The lid of a tube amplifier's case carries the electronics and is the face the owner sees; 20 a year. From its centre (x right, y back, mm), the walls leave 294 × 284, with posts cutting 10 off each corner; M4 inserts stand at (±139.5, ±47.5); tube sockets, 25 across, at (±30, −106) and (±90, −106); M3 board spacers beneath at (±114, −119), (±114, −53), (±48, −53), (±48, −19); M4 transformer screws at (−97 and −27, 37 and 93) and (38 and 88, 27 and 103); an M4 cover pillar at (0, 65), 6 mm cover pegs at (±119, 65), an M4 earth stud at (−8, 98), and 12 mm lead grommets at x −62, 14, 64, y 31 and 99. Lifting by the cover pulls the pillar with 160 N; the transformers need air from below, but no 12 mm finger may pass.

Aluminium 5052-H32, 3 mm thick, is laser-cut and powder-coated gloss black. The underside stays bare for earth contact.

The pillar's pull sets the thickness. At x = 14 the moment is 80 × 125.5 = 10,040 N·mm. The rear half, less a slot and two grommet holes, has 81 mm left: 83 MPa, against a yield near 190. The thickness also suits the M3 countersinks, which are 1.7 mm deep and leave 1.3 mm of straight hole.

The outline stays 0.6 mm off walls and posts. The bolt holes are 5.5 mm and the peg holes 7.5 mm, to allow for wood that moves.

Holes of 30 mm for the outer tubes and 28 mm for the inner ones leave air gaps of 2.5 and 1.5 mm round the sockets. Nine slots of 36 × 5 mm beside the transformers pass air but no finger.

CAD program (FreeCAD, mm):

```python
"""Top plate."""

import FreeCAD as App
import Part
from FreeCAD import Vector

WIDTH = 330
DEPTH = 320
POST = 28
POST_R = 2
WALL = 10
WALL_INSET = 8
TENON_T = 5
RAIL = 20
INNER_X, INNER_Y = WIDTH / 2 - WALL_INSET - WALL, DEPTH / 2 - WALL_INSET - WALL
CHEEK = (WALL - TENON_T) / 2
RAIL_X = INNER_X + CHEEK - RAIL / 2
PLATE_T, PLATE_GAP = 3, 0.6
VALVE_PITCH, VALVE_Y, OUTPUT_HOLE, DRIVER_HOLE = 60, -106, 30, 28
OUTPUTS = [(s * 1.5 * VALVE_PITCH, VALVE_Y) for s in (-1, 1)]
DRIVERS = [(s * 0.5 * VALVE_PITCH, VALVE_Y) for s in (-1, 1)]
STANDOFFS = [(s * x, y) for s in (-1, 1) for x, y in ((114, -119), (114, -53), (48, -53), (48, -19))]
BOLT_Y, BOLT_HOLE = 47.5, 5.5  # the washers hide the holes, which leave play for the oak frame
BOLTS = [(s * RAIL_X, t * BOLT_Y) for s in (-1, 1) for t in (-1, 1)]
M3_HOLE = 3.4
M4_HOLE = 4.5
SINK_D = 6.72
COVER_L = 250
COVER_Y = 65
COVER_R, REBATE = 8, 4  # together the thickness of the cover's ends, which hold the pegs in their middle
DOWEL_HOLE = 7.5
VENT_W = 5
COVER_T = COVER_R + REBATE
DOWELS = [(s * (COVER_L - COVER_T) / 2, COVER_Y) for s in (-1, 1)]
MAINS_X = -62
MAINS_FEET = [(x, y) for x in (-35, 35) for y in (-28, 28)]
OPT_XS = (38, 88)
OPT_FEET = [(0, -38), (0, 38)]
GROMMET_HOLE, GROMMET_OFF = 12, 34
GROMMET_XS = (MAINS_X, *(x - 24 for x in OPT_XS))
GROMMETS = [(x, COVER_Y + s * GROMMET_OFF) for x in GROMMET_XS for s in (-1, 1)]
MAINS_SCREWS = [(MAINS_X + x, COVER_Y + y) for x, y in MAINS_FEET]
OPT_SCREWS = [(x, COVER_Y + y) for x in OPT_XS for _, y in OPT_FEET]
PLATE_VENT_L, PLATE_VENTS = 36, [(x, COVER_Y) for x in (-108, -98, -26, -16, 12, 20, 58, 68, 108)]  # beside the coil and the cores' feet
PLATE_EARTH = (-8, 98)
CHASSIS_SCREWS = [*MAINS_SCREWS, *OPT_SCREWS, (0, COVER_Y)]  # toothed washers lock them, and earth the cores and the pillar


def between_posts(gap):
    """A sheet that lies between the walls, notched round the posts."""
    side = POST + 2 * gap
    posts = []
    for sx in (-1, 1):
        for sy in (-1, 1):
            x, y = sx * (WIDTH - POST) / 2, sy * (DEPTH - POST) / 2
            post = Part.makeBox(side, side, PLATE_T, Vector(x - side / 2, y - side / 2, 0))
            upright = [e for e in post.Edges if e.BoundBox.ZLength > PLATE_T / 2]
            posts.append(post.makeFillet(POST_R + gap, upright))
    half_x, half_y = INNER_X - gap, INNER_Y - gap
    return Part.makeBox(2 * half_x, 2 * half_y, PLATE_T, Vector(-half_x, -half_y, 0)).cut(posts)


def drills(points, diameter):
    return [Part.makeCylinder(diameter / 2, PLATE_T, Vector(x, y, 0)) for x, y in points]


def vent(x, y):
    r = VENT_W / 2
    h = PLATE_VENT_L / 2 - r
    outline = [
        Part.LineSegment(Vector(x + r, y - h, 0), Vector(x + r, y + h, 0)),
        Part.Arc(Vector(x + r, y + h, 0), Vector(x, y + h + r, 0), Vector(x - r, y + h, 0)),
        Part.LineSegment(Vector(x - r, y + h, 0), Vector(x - r, y - h, 0)),
        Part.Arc(Vector(x - r, y - h, 0), Vector(x, y - h - r, 0), Vector(x + r, y - h, 0)),
    ]
    return Part.Face(Part.Wire([c.toShape() for c in outline])).extrude(Vector(0, 0, PLATE_T))


holes = [
    *drills(OUTPUTS, OUTPUT_HOLE),
    *drills(DRIVERS, DRIVER_HOLE),
    *drills(BOLTS, BOLT_HOLE),
    *drills([*CHASSIS_SCREWS, PLATE_EARTH], M4_HOLE),
    *drills(GROMMETS, GROMMET_HOLE),
    *drills(DOWELS, DOWEL_HOLE),
    *[vent(x, y) for x, y in PLATE_VENTS],
    *drills(STANDOFFS, M3_HOLE),
]
sink_depth = (SINK_D - M3_HOLE) / 2
sinks = [
    Part.makeCone(M3_HOLE / 2, SINK_D / 2, sink_depth, Vector(x, y, PLATE_T - sink_depth))
    for x, y in STANDOFFS
]
plate = between_posts(PLATE_GAP).cut(holes).cut(sinks)

result = plate
Part.show(result)
```
